Under the fixed toothed ring of a steering bearing we need one piece, 500 a year, that works two limit switches and a home sensor on the turning plate below, and also ends the travel a little beyond 120° each way from straight ahead, where it stands opposite the plate's lobe. By radius from the steering axis and depth below the ring: the ring has two M4 clearance holes at 95 mm, 6° either side of centre, with a 6.05 mm blind hole between them; the switch levers' tips rest at 99 mm, 5 to 8.6 mm down and 48° either side of the lobe's middle, and open at 2.5 mm of lift; the sensor looks up from 12 mm down at 96 mm and sees steel within 4 mm. The lobe's stop edges are 35° either side of its middle, from 88 to 105.5 mm and 6 to 14 mm down; outside 105.5 mm the lobe reaches 44° either side, the rest of the plate ends at 88 mm, and a runaway hits with 9.5 kN.

A segment of a ring does all three jobs, laser cut from 10 mm S235. That thickness leaves the sensor a 2 mm gap, covers the levers and overlaps the stop edges by 4 mm. The segment spans 13° to each side, so the stop comes at 180 − 35 − 13 = 132°.

The outer edge at 104 mm lifts a lever 5 mm and passes 1.5 mm inside the lobe's wider part. Each end starts at 97 mm, inside the resting tips, and rises over 12 mm of arc, so the switches open at about 123° and stay open up to the stop. The inner edge at 89.5 mm clears the plate by 1.5.

A hardened 6 mm dowel, pressed into a 5.97 mm hole, takes the blow in shear at 9,500/28.3 = 336 MPa; the two M4 threads hold the cam up and keep it from tipping, since the blow lands 8 mm below the ring. That is 9,500 × 8 = 76,000 N mm; over the 31 mm from the cam's far end to the screw nearer the blow, it pulls that screw with at most 2.4 kN, which an M4 of class 8.8 carries. The contact face is 7.5 × 4 mm, or 317 MPa, so a full-speed hit will mark the steel. I accept that on a cheap piece that comes off with two screws once the unit is down from the chassis.

CAD program (FreeCAD, mm):

```python
"""Limit cam. Z runs up from its underside, which lies 10 mm below the ring; +X points away from the steering axis."""

from math import cos, degrees, radians, sin
import FreeCAD as App
import Part
from FreeCAD import Vector

GRIP = 0.03  # comes off a hole that holds a dowel
MOUNT_R = 95
DOWEL_D = 6
CAM_HALF = 13
CAM_IN = 89.5
CAM_OUT = 104
CAM_T = 10
CAM_SCREWS = (-6, 6)
CAM_RISE, CAM_RAMP = 7, 12  # lifts a lever 5 mm, of which the switch needs 2.5, and holds it there up to the stop


def polar(r, angle):
    return r * cos(radians(angle)), r * sin(radians(angle))


def circle_of(r, angles, z=0):
    return [(*polar(r, a), z) for a in angles]


def cam_outline():
    """A piece of a ring about the steering axis, with a ramp at each end; its origin is on the screws' circle."""
    ramp = degrees(CAM_RAMP / CAM_OUT)
    at = lambda r, a: Vector(*polar(r, a), 0) - Vector(MOUNT_R, 0, 0)
    inner = Part.Arc(at(CAM_IN, -CAM_HALF), at(CAM_IN, 0), at(CAM_IN, CAM_HALF)).toShape()
    outer = Part.Arc(at(CAM_OUT, ramp - CAM_HALF), at(CAM_OUT, 0), at(CAM_OUT, CAM_HALF - ramp)).toShape()
    low, high = [
        Part.makePolygon([at(CAM_IN, way * CAM_HALF), at(CAM_OUT - CAM_RISE, way * CAM_HALF), at(CAM_OUT, way * (CAM_HALF - ramp))])
        for way in (-1, 1)
    ]
    edges = low.Edges + [outer] + high.Edges[::-1] + [inner]
    return Part.Face(Part.Wire(edges))


CAM_HOLES = [(x - MOUNT_R, y) for x, y, _ in circle_of(MOUNT_R, CAM_SCREWS)]

cam = cam_outline().extrude(Vector(0, 0, CAM_T))
for x, y in CAM_HOLES:
    cam = cam.cut(Part.makeCylinder(4 / 2, CAM_T + 2, Vector(x, y, -1)))
cam = cam.cut(Part.makeCylinder((DOWEL_D - GRIP) / 2, CAM_T + 2, Vector(0, 0, -1)))

result = cam
Part.show(result)
```
